This is the floor of a battery drawer in an outdoor robot. Datum: middle of the hatch's inner face, y into the robot, z up from the lower faces of the rails' grooves.

- Plastic rails guide both edges. Grooves: 3.5 mm high, floors 141 mm apart, supporting from y = 33 inward.
- Battery: 6.5 kg, 126 × 380 mm, centred at y = 357, with M5 threads underneath at x = ±45, y = 197 and 517.
- The hatch, 0.6 kg with its fittings, is carried by the tray. Its handle takes two M5 screws from inside, at x = ±50, z = 20.
- A fuse holder stands on top, on M4 screws at x = −58 and −26, y = 112.
- A spring leaf hangs below, on M4 screws at x = ±15, y = 70.
- A catch stops the drawer 370 mm out, where it must carry itself.
- 150 a year.

Fully out, the tray hangs from the rails' supporting ends, 403 mm in from its hatch. The battery's outer screws, with half its weight, are then 206 mm outside them and the hatch 403 mm. With the tray's own weight that is about 10 N m. A flat sheet 140 mm wide and 3.04 mm thick has a section modulus of 216 mm³, so it sees some 46 MPa, and the bolted battery stiffens it further.

The same 5052 sheet runs in the grooves with 0.46 mm of play in height and 0.5 mm at each side, so no runners are needed. Stiffening flanges along the edges would only get in the rails' way.

One bend makes a 32 mm lip for the hatch, whose handle screws go through it. The tray is 552 mm long, 5 mm past the battery, and its leading corners are cut off by 4 mm to find the grooves. Clinch nuts take the M4 screws. It is laser cut, bent and anodised.

The part in OpenSCAD (millimetres):

```openscad
// Battery tray, drawn in the robot's coordinates: the brief's datum lies at (0, -302, 121), and the axes point the same way.

$fn = 96;
eps = 0.01;

PLATE = 3.04;
BEND_R = 4;
GASKET_SET = 2;
CLEAR_M5 = 5.5;
PRESS_NUT_M4 = 5.4;  // shank
HULL_Y = 300;
HATCH_Y = -HULL_Y - GASKET_SET;
DRAWER_X = 70;
DRAWER_Z = 121;
DRAWER_FRONT = 250;
DRAWER_LIP_Z = 153;
DRAWER_CHAMFER = 4;
HANDLE_W = 100;
HANDLE_Z = 141;
DRAWER_LIP_HOLES = [[-HANDLE_W / 2, HANDLE_Z], [HANDLE_W / 2, HANDLE_Z]];
BATTERY_Y = 55;
BATTERY_HOLES = [for (x = [-45, 45], y = [-160, 160]) [x, y]];
FUSE_AT = [-42, -190];
DETENT_HOLES = [[-15, -232], [15, -232]];
FUSE_EARS = 16;

// Where the two screws of the fuse holder stand.
DRAWER_NUTS = [for (end = [-1, 1]) FUSE_AT + [end * FUSE_EARS, 0]];
BATTERY_SCREWS = [for (p = BATTERY_HOLES) p + [0, BATTERY_Y]];

// Rectangle from the origin, with that corner rounded.
module rounded_corner(size, r) {
    hull() {
        translate([r, r]) circle(r);
        translate([r, 0]) square([size.x - r, size.y]);
        translate([0, r]) square([size.x, size.y - r]);
    }
}

// Section of a bent sheet: the outer faces follow the axes.
module folded(size, t, radius) {
    difference() {
        rounded_corner(size, radius + t);
        translate([t, t]) rounded_corner(size, radius);
    }
}

// Plain holes, cut to both sides of the plane.
module holes(d, centres, depth = 30) {
    for (p = centres)
        translate(p) cylinder(d = d, h = 2 * depth, center = true);
}

difference() {
    translate([0, HATCH_Y, DRAWER_Z])
        rotate([90, 0, 90])
            linear_extrude(2 * DRAWER_X, center = true)
                folded([DRAWER_FRONT - HATCH_Y, DRAWER_LIP_Z - DRAWER_Z], PLATE, BEND_R);

    // Chamfered front corners
    for (x = [-DRAWER_X, DRAWER_X])
        translate([x, DRAWER_FRONT, DRAWER_Z - eps])
            linear_extrude(PLATE + 2 * eps)
                circle(DRAWER_CHAMFER, $fn = 4);

    translate([0, HATCH_Y, 0])
        rotate([90, 0, 0])
            holes(CLEAR_M5, DRAWER_LIP_HOLES, 5);

    translate([0, 0, DRAWER_Z]) {
        holes(CLEAR_M5, BATTERY_SCREWS);
        holes(PRESS_NUT_M4, concat(DRAWER_NUTS, DETENT_HOLES));
    }
}
```
